The wire feeder on a robot's arm has a floor and two end walls. One removable lid must close both sides and the top. The wire rolls inside need regular cleaning, so it comes off often.

In mm; x from the rear wall, y from the middle, z from the lid's lower edge:

- End walls: outer faces at x 0 and 190, 159 wide, top at z 193, upper corners cut by 21 at 45°. Beyond y 19 the wall at x 190 ends at z 174.
- Both sides of each wall have M4 nuts, at x 12 and 178, z 15 and 151.
- A grip on top with two M4 threads, at x 160, y −21 and 11.
- An 80 W motor inside must lose its heat, but falling spatter must stay out.
- The lid may rise at most 3 above the end walls: the robot's lower arm passes close by.
- Quantity: 800 a year.

One sheet wraps sides and top, so there is no seam along the upper edges for spatter to enter. With 1.5 mm DC01 the lid is 162 mm wide and 195 mm high, only 2 mm above the end walls. Four bends of 45° follow the cut corners and stiffen the long edges.

The heat calls for openings, and these settle the process. A turret press punches the screw holes and forms the louvres in the same clamping, which a laser could not do. A brake then folds the flap at the lid's end, and after it the four long bends, with a punch no longer than the lid. Then the lid is deburred and powder coated.

There are twelve louvres, six on each side, 42 mm long and standing out 3.5 mm. They sit high, at z 135 to 157, where warm air gathers, and open downward so that falling spatter slides past. Eight 4.5 mm holes meet the nuts, and two more take the grip.

Sides and top alone do not keep all spatter out. Beyond y 19 they leave a gap 19.5 mm high between the wall at x 190 and the lid's top, where falling spatter can enter when the arm tips that wall upward. So the top has a flap, folded down 1.2 mm outside that wall, from y 16 to 81 and down to z 170, with its upper corner cut like the lid's. Its bend starts just beyond the lid's edge and ends at y 57, short of the long bend, so that the sheet does not tear. Only slits under 2 mm wide stay open round the flap.

CAD program (CadQuery, mm):

```python
"""Feeder lid. The brief's zero lies at x -330, y -19, z 107 here."""

import math
import cadquery as cq

CLEAR = {3: 3.4, 4: 4.5, 5: 5.5, 6: 6.6, 8: 9, 10: 11, 12: 13.5, 14: 15.5}


def grid(across, along):
    return [(a, b) for a in across for b in along]


FEEDER_X = (-330, -140)
FEEDER_Y = (-100, 62)
FEEDER_Z = (107, 302)
FEEDER_BEVEL = 22
LID_T = 1.5
LID_HOLE = 12
LID_Z = (122, 258)
LOUVRE, LOUVRES = (42, 7, 3.5), grid((-280, -196), (242, 253, 264))
FLAP_Y, FLAP_Z, FLAP_GAP, FLAP_R = (-3, 38), 277, 1.2, 1  # ends of the flap's bend, its lower edge, its distance from the wall at x -140, and its inner bend radius

LID_SIDE = FEEDER_Z[1] - FEEDER_BEVEL
LID_SPOTS = grid((FEEDER_X[0] + LID_HOLE, FEEDER_X[1] - LID_HOLE), LID_Z)
LATCH_SPOTS = [(FEEDER_X[1] - 30, -40), (FEEDER_X[1] - 30, -8)]

(y0, y1), (low, top), t, (length, width, rise) = FEEDER_Y, FEEDER_Z, LID_T, LOUVRE
knee = t * math.tan(math.radians(22.5))
edge, flap_x, fold_z = FEEDER_X[1], FEEDER_X[1] + FLAP_GAP, top - t - FLAP_R
wing = [(FLAP_Y[1], FLAP_Z), (y1, FLAP_Z), (y1, LID_SIDE), (y1 - FEEDER_BEVEL + top - fold_z, fold_z), (FLAP_Y[1], fold_z)]  # the flap's flat part past its bend


def arch(by, drop, r):
    """A solid arch, set in from the lid's outside, with its four upper corners rounded."""
    points = [
        (y0 + by, low),
        (y0 + by, LID_SIDE - drop),
        (y0 + FEEDER_BEVEL + drop, top - by),
        (y1 - FEEDER_BEVEL - drop, top - by),
        (y1 - by, LID_SIDE - drop),
        (y1 - by, low),
    ]
    return (
        cq.Workplane("YZ", origin=(FEEDER_X[0], 0, 0))
        .polyline(points).close()
        .extrude(FEEDER_X[1] - FEEDER_X[0])
        .edges("|X and (not <Z)").fillet(r)
    )


def hood(sunk):
    """A louvre's hood, rising towards -y and open below."""
    wires = [
        cq.Wire.makePolygon(
            [(-half, y, -width / 2), (half, y, -width / 2), (half, y, back), (-half, y, back)],
            close=True,
        )
        for half, y, back in (
            (length / 2, sunk, width / 2),
            (length / 2 - rise, sunk - rise, 0.01 - width / 2),
        )
    ]
    return cq.Solid.makeLoft(wires, True)


lid = arch(0, 0, 2 * t).cut(arch(t, knee, t))

fold = (
    cq.Workplane("XZ", origin=(0, FLAP_Y[1], 0))
    .moveTo(edge, top - t)
    .lineTo(flap_x - FLAP_R, top - t)
    .tangentArcPoint((FLAP_R, -FLAP_R))
    .lineTo(flap_x, FLAP_Z)
    .lineTo(flap_x + t, FLAP_Z)
    .lineTo(flap_x + t, fold_z)
    .tangentArcPoint((-FLAP_R - t, FLAP_R + t))
    .lineTo(edge, top)
    .close()
    .extrude(FLAP_Y[1] - FLAP_Y[0])
)
lid = lid.union(fold)
lid = lid.union(cq.Workplane("YZ", origin=(flap_x, 0, 0)).polyline(wing).close().extrude(t))

for x, z in LOUVRES:
    for at in (cq.Location((x, y0, z)), cq.Location((x, y1, z), (0, 0, 1), 180)):
        lid = lid.union(cq.Workplane(obj=hood(0).moved(at)))
        lid = lid.cut(cq.Workplane(obj=hood(t).moved(at)))

lid = lid.cut(
    cq.Workplane("XZ", origin=(0, y1 + 1, 0))
    .pushPoints(LID_SPOTS)
    .circle(CLEAR[4] / 2)
    .extrude(y1 - y0 + 2)
)
lid = lid.cut(
    cq.Workplane("XY", origin=(0, 0, top - t))
    .pushPoints(LATCH_SPOTS)
    .circle(CLEAR[4] / 2)
    .extrude(t)
)

result = lid
```
